A hollow motor shaft is wanted for a robot joint, turning at up to 3,030 rpm round a slow wire tube 16 mm across. Positions count from the gear-side face of the front bearing, positive toward the brake. Both bearings have 25 mm bores and are 7 wide, at 0 and 39.5. The gear's wave generator, bore 22 H6 with a flat 10.4 from the axis, lies from -34 to -24.5 and thrusts both ways. Lip seals run on 24 mm at about -4.5 and on 20 mm at about -37. The rotor's carrier, bore 28, is bonded on from 11.5 to 31.5. Keyed brake plates of bore 22 start at 48.7; their spring presses with 260 N against a stop at 53.7. An encoder ring, also of bore 22, ends at 60.1. The brake passes 2.4 N m. Yearly need: 12,000.

Everything slides on from one end or the other, so the shaft steps up from both ends to a 30.4 mm collar, against which the rotor's carrier stops. It is turned from quenched and tempered 42CrMo4 tube, and its seats are ground.

- **Bore, 18 mm:** it clears the wire tube by 1 mm all round. At the flats 1.4 mm of wall remains; 2.4 N m shears it at about 3 MPa.
- **Seal tracks:** they are hardened, because the lips rub there. The 24 mm track lies 0.5 mm per side below the bearing's seat, so the bearing passes over it without scraping.
- **Wave generator:** it presses on a 22.02 mm seat, between a shoulder and a circlip that take its thrust both ways.
- **Flats:** one keys the wave generator, the other the brake plates and the encoder ring. Both lie 10.4 mm from the axis.
- **Brake end:** a second circlip groove holds the spring's stop.

The model, in FreeCAD:

```python
"""Large rotor shaft. z runs toward the brake; the gear-side face of the front bearing, from which the brief counts, lies at z = -24.5."""

import FreeCAD as App
import Part
from FreeCAD import Vector

SLIP = 0.02
BOND = 0.03
TIGHT = 0.005
LEAD = 0.5  # lead-in chamfer
EDGE = 0.3  # lead-in on thin walls

# housing walls and seats
floor, floor_t = -23.5, 6.5
# size 25 strain wave gear and its crossed roller bearing
spline_z, spline_t = -59.5, 10
# frameless motor, shaft and wire tube
stack_z, stack_l, coil_l = -11, 18, 5
bearing_bore_r, bearing_w = 12.5, 7  # 6805
land_r, seal_w = 14, 4
nose_r, cam_flat, tip_r, bore_r, clip_r, clip_t = 11, 10.4, 10, 9, 10.5, 1.2
# brake, encoders and drive board
disc_fitted = 0.9

PLATE_T = 4.5
DECK_T = 5
PILOT_L = 1.5
CLIP_SHOULDER = 1.1
TIP_GAP = 0.8
ENCODER_POST = 12
STAR_T = 1.5
STAR_GAP = 0.5
LINING_T = 0.5
CLUTCH_T = 0.8
SENSOR_GAP = 1.4

floor_top = floor + floor_t
spline_top = spline_z + spline_t
cam_z, cam_top = spline_z + 1, spline_top + 0.5
clip_groove = clip_t + 0.1
nose_z = cam_z - clip_groove - CLIP_SHOULDER
tip_seal_z = nose_z - seal_w
tip_z = tip_seal_z + TIP_GAP
track_r = bearing_bore_r - 0.5
front_z = floor_top - 0.5 - bearing_w
stack_top = stack_z + stack_l
plate_z = stack_top + coil_l + 2
sleeve_top = plate_z + PILOT_L
post_z = sleeve_top + PLATE_T
deck = post_z + DECK_T
rear_z = deck - 3 - bearing_w
star_z = deck + STAR_GAP
clutch_z, disc_z = star_z - LINING_T - CLUTCH_T, star_z + STAR_T + LINING_T + CLUTCH_T
clip_z = disc_z + disc_fitted
shaft_top = deck + ENCODER_POST - SENSOR_GAP


def set_back(before, corner, after):
    """The two points at which a corner's chamfer leaves its sides."""
    tip = Vector(corner[0], 0, corner[1])
    sides = [(Vector(other[0], 0, other[1]) - tip).normalize() for other in (before, after)]
    return [tip + side * corner[2] for side in sides]


def with_neighbours(profile):
    return zip(profile[-1:] + profile[:-1], profile, profile[1:] + profile[:1])


def chamfered(profile):
    """The corners of a closed profile of (radius, z); a third value at a corner is its chamfer."""
    points = []
    for before, corner, after in with_neighbours(profile):
        if corner[2:]:
            points += set_back(before, corner, after)
        else:
            points.append(Vector(corner[0], 0, corner[1]))
    return points


def turn(profile):
    """Revolves a profile of (radius, z) about the z axis."""
    points = chamfered(profile)
    half = Part.Face(Part.makePolygon(points + points[:1]))
    return half.revolve(Vector(0, 0, 0), Vector(0, 0, 1), 360)


shaft_flat = nose_r - 0.6

# What is ground: the press seat of the wave generator, the tracks of both seals and both journals.
tip, seat, track, journal = tip_r, nose_r + 2 * TIGHT, track_r, bearing_bore_r + TIGHT
step_up, front = front_z - LEAD, front_z + bearing_w

nose, land, collar, stop, clip = nose_r - SLIP, land_r - BOND, land_r + 1.2, stack_z - 2, clip_z + clip_t
shaft_profile = [
    (bore_r, tip_z), (tip, tip_z, LEAD), (tip, nose_z), (seat, nose_z, EDGE),
    (seat, cam_z - clip_groove), (clip_r, cam_z - clip_groove), (clip_r, cam_z), (seat, cam_z),
    (seat, cam_top), (track, cam_top, 0.2), (track, step_up), (journal, step_up, EDGE), (journal, front),
    (land, front), (land, stop - 2), (collar, stop - 2), (collar, stop), (land, stop), (land, rear_z, EDGE),
    (journal, rear_z), (journal, clutch_z, EDGE), (nose, clutch_z),
    (nose, clip - clip_groove), (clip_r, clip - clip_groove), (clip_r, clip), (nose, clip),
    (nose, shaft_top, EDGE), (bore_r, shaft_top)]

part = turn(shaft_profile)
for flat, low, high in ((cam_flat, nose_z, cam_top), (shaft_flat, clutch_z, shaft_top)):
    part = part.cut(Part.makeBox(2, 2 * nose_r, high - low, Vector(flat, -nose_r, low)))

result = part
Part.show(result)
```
